Under the 1.5 mm steel floor of a bench shaker incubator, two rows of M5 bolts hold a drive that rocks the floor with 6 N m at 21 Hz, and each row needs a stiffener to lift the floor's own rocking frequency well above that. From the machine's middle and the floor's underside, the bolts stand at x ±58 mm in the rear row and ±18 mm in the front one, their heads 9.5 mm across, 2.75 mm high and driven from below with the stiffener in place; behind the rear row hang a 7.9 mm nut with a screw end 5 mm deep (x -96, 5.3 mm back) and a screw head (x 126, starting 14 mm back). The floor is flat out to x ±176 mm, the bench lies 12 mm below it, and 1,200 pieces are needed a year.

Only 12 mm of height is free, so the stiffness has to come from shape. The piece is a channel 24 mm wide and 9 mm deep, open towards the floor, which leaves 3 mm above the bench. Welded on, it makes a closed box with the floor: (24 x 10.5³ - 21 x 7.5³) / 12 = 1,580 mm⁴, against 7 mm⁴ for the same strip of floor alone. The resulting frequency is still to be tested.

It is laser-cut from 1.5 mm DC01 steel with two bends. That welds readily to the steel floor, and both are powder-coated together.

Four 11 mm holes, at x ±18 and ±58 mm, let the 9.5 mm bolt heads and the driver through. Each piece has all four, so one part serves both rows. The inside, 21 mm wide and 7.5 mm deep, clears the nut and its screw. At 348 mm long, the channel stops 2 mm short of the floor's bends.

The part in build123d (millimetres):

```python
"""Floor stiffener."""

from functools import cache
from itertools import pairwise
from build123d import *

CUT = Mode.SUBTRACT
T2 = 1.5
STIFFENER = (348, 24, 9)
BLOCK_BOLTS = [(-58, 226), (58, 226), (-18, 112), (18, 112)]
KEY_HOLE = 11


def bent(along, points, t, start, end):
    """A folded strip from start to end along an axis. The points follow one face; the metal lies to their left."""
    plane = {"x": Plane.YZ.offset(start), "y": Plane.XZ.offset(-end), "z": Plane.XY.offset(start)}[along]
    face = [Vector(p) for p in points]
    left = [Vector(a.Y - b.Y, b.X - a.X).normalized() for a, b in pairwise(face)]
    other = [p + (m + n) * (t / (1 + m.dot(n))) for p, m, n in zip(face, left[:1] + left, left + left[-1:])]
    with BuildPart() as strip:
        with BuildSketch(plane) as section:
            Polygon(*face, *other[::-1], align=None)
            for p, q, (m, n) in zip(face[1:], other[1:], pairwise(left)):
                for corner, radius in zip((q, p) if m.cross(n).Z > 0 else (p, q), (t, 2 * t)):
                    fillet(section.vertices().sort_by_distance(corner)[0], radius)
        extrude(amount=end - start)
    return strip.part


def bores(seats, d, reach=6):
    """Holes that reach to both sides of each seat."""
    return [s * Solid.make_cylinder(d / 2, 2 * reach, Plane.XY.offset(-reach)) for s in seats]


@cache
def make_stiffener():
    length, width, deep = STIFFENER
    with BuildPart() as channel:
        add(bent("x", [(-width / 2, 0), (-width / 2, -deep), (width / 2, -deep), (width / 2, 0)], T2, -length / 2, length / 2))
        add(bores([Pos(x, 0, -deep) for x, _ in BLOCK_BOLTS], KEY_HOLE), mode=CUT)
    return channel.part


result = make_stiffener()
```
